- Job: the outer half of a clamp that fixes a drone's load tray to a landing leg.
- The leg is a carbon tube, 30 mm outside, ground. Its axis is the datum; X points away from the tray.
- The inner half ends in a flat face at X = −0.5 mm. It has two M4 threads along X, 23 mm to each side of the axis, at the clamp's mid-height.
- In a 3 g landing the tray pushes 290 N along the leg, and the leg pushes outward on this half with about 320 N. The clamp must not slip.
- The tube must not be crushed or scored.
- Crews loosen the clamp to change a leg, outdoors.
- Quantity: 400 a year.

The clamp holds by friction. The leg's outward push of 320 N relieves the inner half, so at a coefficient of 0.15 the two sides need (290 / 0.15 + 320) / 2 = 1,130 N of clamping, or 565 N a screw. An M4 screw gives that at about 0.45 N m, which is gentle on the tube. The 1,130 N also exceed the outward push, so the tube stays seated in both halves.

I mill the cap from 6061: one profile, faced to 14 mm, then two 4.5 mm holes. The bore has the tube's own 30 mm, so it bears along the arc and not on edges. The cap's flat face stops at X = 0.5. That leaves a 1 mm gap to the other half, and the screws always pull on the tube.

The arch is 4 mm thick and the ears 6 mm, 62 mm across. Each screw pulls 6 mm outside the middle of the arch's wall: 565 × 6 on 14 × 4 mm gives about 100 MPa with the direct pull, and the leg's outward push adds 30 MPa at most. Fillets of 2.6 mm join ears and arch.

The part in CadQuery (millimetres):

```python
"""Clamp cap."""

import cadquery as cq

M4_CLEAR = 4.5
LEG_OD = 30
CLAMP_W = 62
CLAMP_SCREW_Y = 23
CLAMP_GAP = 1
CAP_H, CAP_EAR, CAP_WALL = 14, 6, 4

face, back = CLAMP_GAP / 2, CLAMP_GAP / 2 + CAP_EAR
outer_r = LEG_OD / 2 + CAP_WALL

ears = cq.Workplane("XY", origin=(face, 0, 0)).box(
    CAP_EAR, CLAMP_W, CAP_H, centered=(False, True, True)
)
half_space = cq.Workplane("XY", origin=(face, 0, 0)).box(
    CLAMP_W, 2 * CLAMP_W, CAP_H, centered=(False, True, True)
)
bore = cq.Workplane("XY").circle(LEG_OD / 2).extrude(CAP_H / 2, both=True)
screws = (
    cq.Workplane("YZ")
    .pushPoints([(CLAMP_SCREW_Y, 0), (-CLAMP_SCREW_Y, 0)])
    .circle(M4_CLEAR / 2)
    .extrude(CLAMP_W / 2)
)

cap = (
    cq.Workplane("XY")
    .circle(outer_r)
    .extrude(CAP_H / 2, both=True)
    .intersect(half_space)
    .union(ears)
    .edges("|Z")
    .edges(cq.selectors.BoxSelector((back - 1, -outer_r, -1), (back + 1, outer_r, 1)))
    .fillet(2.6)
    .cut(bore)
    .cut(screws)
)

result = cap
```
